Two of these fasten a hardened toothed plate to a pressed steel bracket in a car's parking brake lever, for good.

- The plate is 5 mm thick and the bracket 4.5 mm; both have 8 mm holes.
- Each fastener takes up to 2.4 kN across its axis, and about 1.6 kN along it when somebody leans sideways on the lever.
- On the plate's side, a swinging arm passes 21 mm from the axis.
- Behind the bracket only a flat 18 mm across is free.
- The joint must not work loose, and it is never opened.
- Damp cabin floor.
- 300,000 a year, for a press shop.

A joint that is never opened suits a solid rivet, which has no thread to loosen and fills its holes when set. I make it of soft C10C, cold headed and phosphated.

The 8 mm shank has 50 mm² of section, so 2.4 kN gives 48 MPa in shear and 1.6 kN about 32 MPa in tension. The grip is 9.5 mm, the two sheets together.

The made head goes on the plate's side, where there is room. It is flat, 22 mm wide and 2.5 mm high, and backs the plate well out from the shank when a side push tries to rock it. The head formed at assembly is 13 mm wide and 3 mm high, which stays on the 18 mm flat behind the bracket.

CAD program (CadQuery, mm):

```python
"""Sector rivet."""

import cadquery as cq

SECTOR_RIVET = (8, (22, 2.5), (13, 3))
RIVET_EDGE, RIVET_PIP = 0.5, (3, 0.3)
PLATE_T = 5
BRACKET_T = 4.5

grip = PLATE_T + BRACKET_T

hole, (head_d, head_h), (set_d, set_h) = SECTOR_RIVET
edge_r = 2 * RIVET_EDGE

result = (
    cq.Workplane("XZ")
    .moveTo(0, head_h - RIVET_PIP[1])
    .lineTo(RIVET_PIP[0] / 2, head_h)
    .lineTo(head_d / 2 - edge_r, head_h)
    .tangentArcPoint((edge_r, -edge_r))
    .lineTo(head_d / 2, 0)
    .lineTo(hole / 2, 0)
    .lineTo(hole / 2, -grip)
    .lineTo(set_d / 2, -grip)
    .lineTo(set_d / 2, -grip - set_h + edge_r)
    .tangentArcPoint((-edge_r, -edge_r))
    .lineTo(0, -grip - set_h)
    .close()
    .revolve(360, (0, 0, 0), (0, 1, 0))
)
```
